As a strip is pressed down the last 8 mm onto a die, a fixed tool below it has to turn a finger up square. The finger is 1.5 mm mild steel, bent round a 1.5 mm radius on an anvil above, whose edge stands 1.5 mm beyond the bend line. Measure outward from that line, and heights from the die face.

The tool stands on the die's shoe at -67 mm and passes through a 32 mm die plate whose top is at -35 mm. The plate's underside has a seat for a head, 5 mm deep, which reaches 4 mm out behind the tool. It must start to bend the finger when the strip's underside is at +8 mm. In the shut die its end enters a window that runs from 0 to 36 mm outward and from -15 to +12 mm along the line. A cam comes down in the same window to +23 mm and pushes the finger 2.4° past square, by which it springs back. The side load is up to 1.2 kN, 40 times a minute, and the returning strip drags upward. The yearly need is one.

The steel works as a short post that must stay stiff and keep a smooth face. D2 is hardened, its ends are ground, and the rest is wire cut from one block.

It is 75 mm long: 67 mm up to the die face and 8 mm above it. The wiping face stands 3.05 mm from the bend line, which leaves the strip's thickness and 0.05 mm. A 2 mm radius at the top of that face lets the finger slide round without being scraped.

The section is 20 × 20 mm. It stands 43 mm out of the die plate, so 1.2 kN gives 1,200 × 43 / (20³ / 6) = 39 N/mm² and bends it about 0.01 mm.

A head 5 mm thick reaches 2 mm out at the back of the foot. Caught under the die plate, it holds the steel down against the strip's drag, so no thread is needed in hard steel.

The part in CadQuery (millimetres):

```python
"""Finger steel, drawn upside down: z = 0 is the foot on the shoe, and -z points up in the die.

x points outward from the bend line, and x = 0 lies 13.05 mm beyond it.
"""

import cadquery as cq

UNDERCUT_W, UNDERCUT, UNDERCUT_R = 2, 0.4, 0.5  # width, depth and radius of the groove at the root of the head
EDGE_R = 1.5  # the steel's four upright corners
HEAD_OUT = 2
HEAD_R = 0.8
HEAD_INSET = 4
THICK, WIDE = 20, 20  # thickness and width of the steel
WIPE_NOSE = 2
SUB_T = 32
DIE_T = 35
HEAD_T = 5
PAD_TRAVEL = 8

# it stands in the lower die and wipes upward
length = SUB_T + DIE_T + PAD_TRAVEL
back = THICK / 2
head_y = WIDE / 2 - HEAD_INSET

# A wiping steel has one head, at its back.
steel = (
    cq.Workplane("XY")
    .moveTo(-back, -WIDE / 2)
    .lineTo(back, -WIDE / 2)
    .lineTo(back, -head_y)
    .lineTo(back + HEAD_OUT, -head_y)
    .lineTo(back + HEAD_OUT, head_y)
    .lineTo(back, head_y)
    .lineTo(back, WIDE / 2)
    .lineTo(-back, WIDE / 2)
    .close()
    .extrude(-length)
)
steel = steel.edges("|Z").filter(lambda e: abs(e.Center().y) < head_y + 1).fillet(HEAD_R)
steel = steel.edges("|Z").filter(lambda e: abs(e.Center().y) > WIDE / 2 - 1).fillet(EDGE_R)

# What is cut from under a head, with an undercut at the root.
far, groove = back + 2 * HEAD_OUT, -HEAD_T - UNDERCUT_W
under_head = (
    cq.Workplane("XZ")
    .polyline([
        (far, -HEAD_T),
        (back - UNDERCUT, -HEAD_T),
        (back - UNDERCUT, groove + UNDERCUT),
        (back, groove),
        (back, -length - 1),
        (far, -length - 1),
    ])
    .close()
    .extrude(WIDE, both=True)
    .edges("|Y")
    .filter(lambda e: e.Center().x < back - UNDERCUT / 2)
    .fillet(UNDERCUT_R)
)

# What the nose radius takes from the lower corner of the wiping face.
reach = WIPE_NOSE + 1
nose_waste = (
    cq.Workplane("XZ")
    .polyline([
        (-back, -length),
        (-back + reach, -length),
        (-back + reach, -length - reach),
        (-back - reach, -length - reach),
        (-back - reach, -length + reach),
        (-back, -length + reach),
    ])
    .close()
    .extrude(WIDE, both=True)
    .edges(cq.selectors.NearestToPointSelector((-back, 0, -length)))
    .fillet(WIPE_NOSE)
)

result = steel.cut(under_head).cut(nose_waste)
```
